This part closes the gearbox that spins a robot vacuum's right mop pad. Measure from the case's rim, outward positive, and along the case from the motor's axis.

- Case: a 15 mm radius round the motor, 22.2 mm round the output at 59.9 mm. Pilot holes of 1.7 mm at (-13, 0), (21.5, ±15) and (76, ±16).
- Two 2 mm gear pins at 15.5 and 35.9 mm stand 0.6 mm past the rim and bear up to 20 N each. The gears end 0.8 mm inside it.
- Output bearing, 12 x 18 x 4 mm, from the rim outward; up to 60 N radial when the pad is knocked.
- A lift motor, 12 x 10 mm, at (63.9, -27.7), ends at the rim and pushes out with 20 N.
- The robot's floor lies 1.9 mm out, with a 22.4 mm wide slot along the output's path, whose inner end stops the arm. The raised mop plate comes to 5.1 mm.

Wet surroundings; 300,000 a year.

Bearing and pins must stay on their centres under load, so I mould the cover in nylon with 30% glass.

The plate is 1.6 mm thick, which leaves 0.3 mm to the robot's floor. Only the bearing boss goes further. It is 21.2 mm wide, runs in the 22.4 mm slot, stops the arm at the slot's inner end and ends 4.9 mm out, just short of the raised mop plate.

The bearing is pressed in from inside with 0.04 mm of interference, against a lip that leaves a 16 mm hole for the output.

The gear pins locate the cover. Low 5 mm bosses carry blind 2.06 mm seats with a cone that leads the pins in. About 0.7 mm of straight pin bears in each: 20/(2 × 0.7) = 14 MPa.

A 15.6 x 13.6 mm ear shuts the lift motor in its socket, so that motor needs no screws. Five countersunk holes keep the screw heads flush, as the arm sweeps close over the floor.

CAD program (build123d, mm):

```python
"""Right mop cover. z = 0 is the motor's face and +z points outward, so the case's rim lies at z = 12.4."""

import math
from functools import cache
from typing import NamedTuple
from build123d import *

PRESS = 0.04  # interference of a metal part in a moulded seat


def polar(r, angle, centre=(0, 0)):
    return centre[0] + r * math.cos(math.radians(angle)), centre[1] + r * math.sin(math.radians(angle))


class Motor(NamedTuple):
    d: float
    length: float
    shaft: float
    boss: float
    pitch: float  # of the two tapped holes in its face
    thread: float

    def holes(self):
        return [(0, self.pitch / 2), (0, -self.pitch / 2)]


FRAME_370 = Motor(24.4, 30.8, 2, 6.4, 17, 3)


class Train(NamedTuple):
    motor: Motor
    stages: tuple  # module, pinion teeth, wheel teeth
    motor_r: float  # outer radius of the case at the motor
    output_r: float
    screws: tuple

    def axes(self):
        """Distance of each axis from the motor's."""
        steps = [m * (a + b) / 2 for m, a, b in self.stages]
        return [round(sum(steps[:k]), 2) for k in range(4)]

    def length(self):
        return self.axes()[-1]

    def ratio(self):
        return math.prod(b / a for _, a, b in self.stages)


BIG_STAGES = ((0.5, 12, 50), (0.6, 14, 54), (0.8, 13, 47))
MOP_TRAIN = Train(FRAME_370, BIG_STAGES, 15, 22.2, ((-13, 0), (21.5, 15), (21.5, -15), (76, 16), (76, -16)))
CASE_FLOOR = 2
CASE_RIM = 12.4
CASE_TOP = 14
GEAR_TOP = 11.6
PIN_D = 2
PIN_Z = 1
PIN_L = 12
MICRO_W = 12
MICRO_T = 10
MOP_LUG, MOP_TOWER, MOP_GUIDE = (17.5, 31), (63.9, 27.7), 0.52  # lug and lift motor, from the motor's axis: along the case, and sideways (to -y on this cover); the guide rod's share of the way from the output to the lift motor
MOP_BEARING = (12, 18, 4)  # 6701


def disc(d, *centres):
    return Sketch([Face(Wire.make_circle(d / 2, Plane((*c, 0)))) for c in centres or [(0, 0)]])


def poly(points, r=0):
    face = Face(Wire.make_polygon([(x, y, 0) for x, y in points]))
    face = face if face.normal_at().Z > 0 else Face(Wire.make_polygon([(x, y, 0) for x, y in reversed(points)]))
    return face.fillet_2d(r, face.vertices()) if r else face


def rect(x0, x1, y0, y1, r=0, grow=0):
    (x0, x1), (y0, y1) = sorted((x0, x1)), sorted((y0, y1))
    return poly([(x0 - grow, y0 - grow), (x1 + grow, y0 - grow), (x1 + grow, y1 + grow), (x0 - grow, y1 + grow)], r)


def oblong(w, h, at=(0, 0), angle=0, r=0):
    return Pos(*at) * Rot(Z=angle) * rect(-w / 2, w / 2, -h / 2, h / 2, r)


def outline(*steps):
    """A closed outline: a point is reached by a line, a pair of points by an arc through the first."""
    edges, here = [], steps[0]
    for step in (*steps[1:], steps[0]):
        curved = isinstance(step[0], tuple)
        there = step[1] if curved else step
        if math.dist(here, there) > 1e-6:
            edges.append(Edge.make_three_point_arc(here, *step) if curved else Edge.make_line(here, there))
        here = there
    return Face(Wire(edges))


def hull(a, ra, b, rb):
    """Two circles and the tangents between them."""
    way = math.degrees(math.atan2(b[1] - a[1], b[0] - a[0]))
    off = math.degrees(math.acos((ra - rb) / math.dist(a, b)))
    return outline(polar(ra, way + off, a), (polar(ra, way + 180, a), polar(ra, way - off, a)), polar(rb, way - off, b), (polar(rb, way, b), polar(rb, way + off, b)))


def faces_of(sketch):
    return [f for s in sketch for f in faces_of(s)] if isinstance(sketch, (list, tuple)) else list(sketch.faces())


def prism(sketch, z0, z1, draft=0.0, on=Plane.XY):
    """The sketch drawn from z0 to z1 over the plane, narrowing on its way by the draft."""
    solids = []
    for face in faces_of(sketch):
        solid = Solid.extrude(Pos(Z=z0) * face, (0, 0, z1 - z0))
        if draft:
            walls = [f for f in solid.faces() if abs(f.normal_at().Z) < 0.5]
            solid = solid.draft(walls, Plane((0, 0, z0), z_dir=(0, 0, z1 - z0)), draft)
        solids.append(on.location * solid)
    return solids[0] if len(solids) == 1 else solids


def lathe(profile, centre=(0, 0), a0=0, a1=360):
    """A profile of radius and height, revolved about an upright axis."""
    return Pos(*centre) * Rot(Z=a0) * Solid.revolve(Plane.XZ.location * outline(*profile), a1 - a0, Axis.Z)


def pad(sketch, z0, z1, draft=0.0, on=Plane.XY):
    add(prism(sketch, z0, z1, draft, on))


GUIDE_AT = (MOP_TRAIN.length() + MOP_GUIDE * (MOP_TOWER[0] - MOP_TRAIN.length()), MOP_GUIDE * MOP_TOWER[1])


def case_plan(train, inset=0.0):
    return hull((0, 0), train.motor_r - inset, (train.length(), 0), train.output_r - inset)


def case_outline(train):
    return case_plan(train) + disc(5.6, *train.screws)


def pin_places(train):
    return [(x, 0) for x in train.axes()[1:3]]


def gear_cover(train):
    """The lid of a gear case, located by the two gear pins."""
    with BuildPart() as cover:
        pad(case_outline(train), CASE_RIM, CASE_TOP)
        pad(disc(5, *pin_places(train)), CASE_RIM, GEAR_TOP + 0.2)
        sink = [(0, CASE_RIM), (1.2, CASE_RIM), (1.2, CASE_TOP - 0.9), (2.1, CASE_TOP), (0, CASE_TOP)]
        seat = [(0, GEAR_TOP), (PIN_D / 2 + 0.55, GEAR_TOP), (PIN_D / 2 + 0.03, GEAR_TOP + 0.52), (PIN_D / 2 + 0.03, PIN_Z + PIN_L + 0.1), (0, PIN_Z + PIN_L + 0.1)]
        add([*(lathe(sink, p) for p in train.screws), *(lathe(seat, p) for p in pin_places(train))], mode=Mode.SUBTRACT)
    return cover.part


def bearing_boss(at, od, z0, z1, lip):
    """A boss on the outside of a wall, bored from the inside at z0 for a bearing that ends at z1."""
    way = math.copysign(1, z1 - z0)
    pad(disc(od + 3.2, at), z0, z1 + way * lip, 1)
    r = (od - PRESS) / 2
    bore = [(0, z0), (r + 0.3, z0), (r, z0 + way * 0.4), (r, z1), (r - 1, z1), (r - 1, z1 + way * lip), (0, z1 + way * lip)]
    add(lathe(bore, at), mode=Mode.SUBTRACT)


MOP_END = (MOP_TRAIN.length(), 0)
RIGHT_LUG, RIGHT_TOWER, RIGHT_GUIDE = [(x, -y) for x, y in (MOP_LUG, MOP_TOWER, GUIDE_AT)]
MOP_BEARINGS = (CASE_FLOOR - 4, CASE_RIM + 4)


def tower_plan(wall):
    return oblong(MICRO_W + 2 * wall, MICRO_T + 2 * wall, RIGHT_TOWER, r=0.5 + wall)


@cache
def make_right_mop_cover():
    with BuildPart() as cover:
        add(gear_cover(MOP_TRAIN))
        pad(tower_plan(1.8), CASE_RIM, CASE_TOP)
        bearing_boss(MOP_END, MOP_BEARING[1], CASE_RIM, MOP_BEARINGS[1], 0.9)
    return cover.part


result = make_right_mop_cover()
```
